Two of these plates, one on each side, form the palm of a robot gripper with parallel fingers. Datum: middle of the line of finger pivots, x across, y toward the fingertips, in mm.

- Pivot pins: 5.96 across, at x ±61 and ±79, y 0. Up to 1 kN at each outer pin, shared by both plates.
- Wrist tongue between the plates: 13.3 thick, ends at y −35, with M4 threads at x ±16, y −42. Its flange lies at y −48.
- Drive nut: 20 wide, 12 long, centred on x 0. It travels from y −26.3 (shut) to 2.5 (open), must not turn under 0.85 N m, and needs an end stop both ways.
- Crank pins: 6 across, pass through the plates on a 42 radius about x ±61. They swing from 3.4° above the inward x direction to 38.8° below it.
- Payload 5 kg, 167 beyond the pivots.
- Outdoors. 120 a year.

The grip acts in the plate's own plane, and the payload bends the pair as a push and pull of about 600 N, so a thin, strong sheet is enough. I choose 3.04 mm 7075-T6. An outer pin puts 500 N on each plate, and 500 / (6 × 3.04) gives 27 MPa in the hole.

Laser cutting makes the outline and all the openings at once. Only the four pivots are reamed, since play there shows at the fingertips.

The middle window does two jobs. It is 20.3 mm wide, so the nut slides but can't turn with its screw. It is 40.8 mm long, the nut plus its travel, so its ends are the stops for open and shut.

Two curved slots, 7.4 wide, let the crank pins swing with 0.7 mm of room each side. The plate is 172 mm wide at the pivots and narrows to 48 at the wrist. Hard anodising protects the pin holes from wear. A coat 0.05 mm thick narrows them by about 0.05 mm, so they are reamed to 6.05 and finish at 6, which leaves the pins 0.04 mm of play.

CAD program (build123d, mm):

```python
"""Palm plate."""

import math
from functools import cache
from build123d import *

T11 = 3.04
CLEAR = {2.5: 2.9, 3: 3.4, 4: 4.5, 5: 5.5, 6: 6.6, 8: 9.0}
WAYS = {"+X": (1, 0, 0), "-X": (-1, 0, 0), "+Y": (0, 1, 0), "-Y": (0, -1, 0), "+Z": (0, 0, 1), "-Z": (0, 0, -1)}


def polar(radius, degrees):
    return radius * math.cos(math.radians(degrees)), radius * math.sin(math.radians(degrees))


def mirrored(points):
    """A right half of an outline, closed by its mirror image."""
    return [*points, *[(-p[0], *p[1:]) for p in reversed(points) if p[0]]]


FINGER_ANGLE = 6
PALM = 212
NECK_END = 164
PALM_SCREWS = [(-16, -42), (16, -42)]
INNER_PIVOT, LINK_GAP, LINK_L, CRANK_L, CRANK_LEAD, PAD_OUT, OPENING = 61, 18, 112, 42, 10, 7, 160
NUT_HALF = (10, 6, 9.9)
SHUT_ANGLE, OPEN_ANGLE = (math.degrees(math.asin((INNER_PIVOT - PAD_OUT - half) / LINK_L)) for half in (0, OPENING / 2))
YOKE_SHUT, YOKE_AT, YOKE_OPEN = (-CRANK_L * math.sin(math.radians(a + CRANK_LEAD)) for a in (SHUT_ANGLE, FINGER_ANGLE, OPEN_ANGLE))


def outline(points, plane=Plane.XY):
    """A face through (x, y) or (x, y, corner radius)."""
    if sum(a[0] * b[1] - b[0] * a[1] for a, b in zip(points, [*points[1:], points[0]])) < 0:
        points = points[::-1]
    face = Face(Wire.make_polygon([p[:2] for p in points]))
    for p in points:
        if len(p) > 2:
            face = face.fillet_2d(p[2], [face.vertices().sort_by_distance(p[:2])[0]])
    return plane * face


def level(z):
    return Plane.XY.offset(z)


def slab(points, z0, z1, mode=Mode.ADD, plane=Plane.XY):
    extrude(outline(points, plane.offset(z0)), z1 - z0, dir=plane.z_dir, mode=mode)


def block(x0, x1, y0, y1, z0, z1, radius=0, mode=Mode.ADD, plane=Plane.XY):
    slab([(x, y, radius) if radius else (x, y) for x, y in ((x0, y0), (x1, y0), (x1, y1), (x0, y1))], z0, z1, mode, plane)


def arc_slot(centre, radius, start, sweep, width, z0, z1):
    with BuildSketch() as shape:
        SlotArc(Edge.make_three_point_arc(*(Vector(centre) + Vector(polar(radius, start + sweep * k / 2)) for k in range(3))), width)
    extrude(level(z0) * shape.sketch, z1 - z0, dir=(0, 0, 1), mode=Mode.SUBTRACT)


def half_section(profile):
    return outline([(d / 2, z) for d, z in profile], Plane.XZ)


def mouths(way, height, points):
    """Places on the face that looks along way, z out of the work; points give the other two coordinates in the order x, y, z."""
    k = "XYZ".index(way[1])
    return [Location(Plane((*p[:k], height, *p[k:]), x_dir=(0, 1, 0) if k == 0 else (1, 0, 0), z_dir=WAYS[way])) for p in points]


def sink(profile, way, height, points=((0, 0),)):
    cutter = Solid.revolve(half_section([(0, 0), *profile, (0, profile[-1][1])]), 360, Axis.Z)
    add([cutter.moved(at) for at in mouths(way, height, points)], mode=Mode.SUBTRACT)


def holes(d, depth, way, height, points=((0, 0),)):
    sink([(d, 0), (d, -depth)], way, height, points)


PALM_PIVOTS = [(s * x, 0) for s in (-1, 1) for x in (INNER_PIVOT, INNER_PIVOT + LINK_GAP)]


@cache
def make_palm_plate():
    """x across, y toward the fingertips; the pivots lie on y = 0."""
    top = NECK_END - PALM
    with BuildPart() as part:
        slab(mirrored([(24, top, 2), (24, -38, 4), (86, -6, 6), (86, 8, 6), (68, 8, 6), (58, 24, 3), (50, 24, 3), (34, 14, 40)]), -T11 / 2, T11 / 2)
        block(-NUT_HALF[0] - 0.15, NUT_HALF[0] + 0.15, YOKE_SHUT - NUT_HALF[1], YOKE_OPEN + NUT_HALF[1], -T11, T11, mode=Mode.SUBTRACT)  # guides and stops the nut
        low, sweep = OPEN_ANGLE + CRANK_LEAD, SHUT_ANGLE - OPEN_ANGLE
        arc_slot((INNER_PIVOT, 0), CRANK_L, 180 + low, sweep, 7.4, -T11, T11)
        arc_slot((-INNER_PIVOT, 0), CRANK_L, -low, -sweep, 7.4, -T11, T11)
        holes(6, T11, "+Z", T11 / 2, PALM_PIVOTS)
        holes(CLEAR[4], T11, "+Z", T11 / 2, PALM_SCREWS)
    return part.part


result = make_palm_plate()
```
